Can you do the lower half of the housing round the right-hand brush motor? Measure from the brush axis, and upward from the top of the spinning disc, which mustn't be touched.

A steel arm 66 wide carries the motor. Its underside is at 30 and its side ribs reach 47. It leaves toward the rear with the motor's cable. The motor is 42 across and stands on the arm.

A cap comes down over your part and is glued to it. Near disc level the cap's inner faces would lie 50 inboard, 43.5 outboard, 67.5 ahead and 50 behind the axis. Going up they lean in by 2°, 1°, 1° and 8°, with 17.5 corners. The cap's lower edge slopes from 69 high inboard to 118 outboard at the front, and lies about 8 higher at the rear. The housing gets kicked and splashed with dust, nothing worse. 200 a year, visible, black.

It is a visible thin-walled part that must match the cap closely all round, so I mould it in ABS, which also glues well. An aluminium tool is enough for 200 a year.

The outside follows the cap's inner faces with 0.05 for the glue, and the wall is 2.5. The shell runs 8 up inside the cap, measured square to the sloping joint. This gives a long glued lap and hides the edge. The lean of the walls serves as draft, so the core draws out through the open foot.

The foot stops 4 above the disc. At the rear an opening, about 71 wide at the foot and reaching 50 above the disc, clears the arm by about 2 each side and its ribs by 3. Its sides narrow upward so that the steel parts cleanly.

The outer front corner has a slit 52 high, 3 wide at its top and a little wider at the foot.

The part in FreeCAD (millimetres):

```python
"""Right pod shell. z runs up the brush axis from 91 below the top of the disc; ahead is -y."""

import math
import FreeCAD as App
import Part
from FreeCAD import Vector


def tan(a):
    return math.tan(math.radians(a))


def both(points):
    """A closed outline from its half on +x."""
    return [*points, *[(-p[0], *p[1:]) for p in points[::-1] if p[0]]]


def rounded(points, radius, at, depth):
    """An outline in x and z from at, extruded by depth along y, with its corners rounded."""
    corners = [at + Vector(x, 0, z) for x, z in points]
    block = Part.Face(Part.makePolygon(corners + corners[:1])).extrude(Vector(0, depth, 0))
    return block.makeFillet(radius, [e for e in block.Edges if e.BoundBox.YLength > 1])


UP = Vector(0, 0, 1)
BACK = Vector(0, 1, 0)
AHEAD = Vector(0, -1, 0)
MOULD_DRAFT = 1
ARM_Z = 121
ARM_HALF = 33
POD_FOOT, POD_WALL, POD_LAP, POD_STEP = 95, 2.5, 8, 2.55
POD_R = 20
POD_FRONT = [(0, -70, 100), (0, -67, 270)]
POD_INNER = [(-52, 0, 100), (-46, 0, 270)]
POD_OUTER = [(46, 0, 100), (43, 0, 270)]  # drafted
POD_REAR = [(0, 52, 100), (0, 28, 272)]
POD_SEAM = [(-50, -58, 160), (35, -62, 204), (-50, 24, 166)]
POD_SLIT, POD_SLIT_AT = (3, 52), (25, -48)  # up from the foot, in the outer front corner
FORM_TOP = 240  # clear above the seam


def leaning(a, b, out, inset, z):
    """How far out the side through a and b stands at height z, moved in by inset."""
    a, b = Vector(*a), Vector(*b)
    run, rise = (b - a).dot(out), b.z - a.z
    return a.dot(out) + run * (z - a.z) / rise - inset * math.hypot(run, rise) / rise


def pod_form(inset, floor):
    sides = [(*POD_FRONT, AHEAD), (*POD_INNER, Vector(-1, 0, 0)), (*POD_OUTER, Vector(1, 0, 0)), (*POD_REAR, BACK)]
    front, inner, outer, rear = [leaning(*side, inset, floor) for side in sides]
    front2, inner2, outer2, rear2 = [leaning(*side, inset, FORM_TOP) for side in sides]
    # the wedge tapers along its y, which is then turned up to z
    form = Part.makeWedge(-inner, floor, -rear, -rear2, -inner2,
                          outer, FORM_TOP, front, front2, outer2)
    form = form.rotated(Vector(0, 0, 0), Vector(1, 0, 0), 90)
    return form.makeFillet(POD_R - inset, [e for e in form.Edges if e.BoundBox.ZLength > 1])


def above_seam(lap):
    """All that lies more than lap above the seam."""
    a, b, c = [Vector(*p) for p in POD_SEAM]
    block = Part.makeBox(600, 600, 300, Vector(-300, -300, lap))
    block.Placement = App.Placement(a, App.Rotation(UP, (b - a).cross(c - a)))
    return block


def make_pod_shell_left():
    shell = pod_form(POD_STEP, POD_FOOT)
    shell = shell.cut(pod_form(POD_STEP + POD_WALL, POD_FOOT - 1))
    shell = shell.cut(above_seam(POD_LAP))
    way_out = both([(ARM_HALF + 3, POD_FOOT - 10), (ARM_HALF + 1.5, ARM_Z + 20)])  # for arm and cable
    shell = shell.cut(rounded(way_out, 4, Vector(0, 28, 0), 44))
    wide, high = POD_SLIT
    slit = both([(wide / 2 + high * tan(MOULD_DRAFT), -1), (wide / 2, high)])
    return shell.cut(rounded(slit, 1, Vector(*POD_SLIT_AT, POD_FOOT), -30))


result = make_pod_shell_left().mirror(Vector(0, 0, 0), Vector(1, 0, 0))
Part.show(result)
```
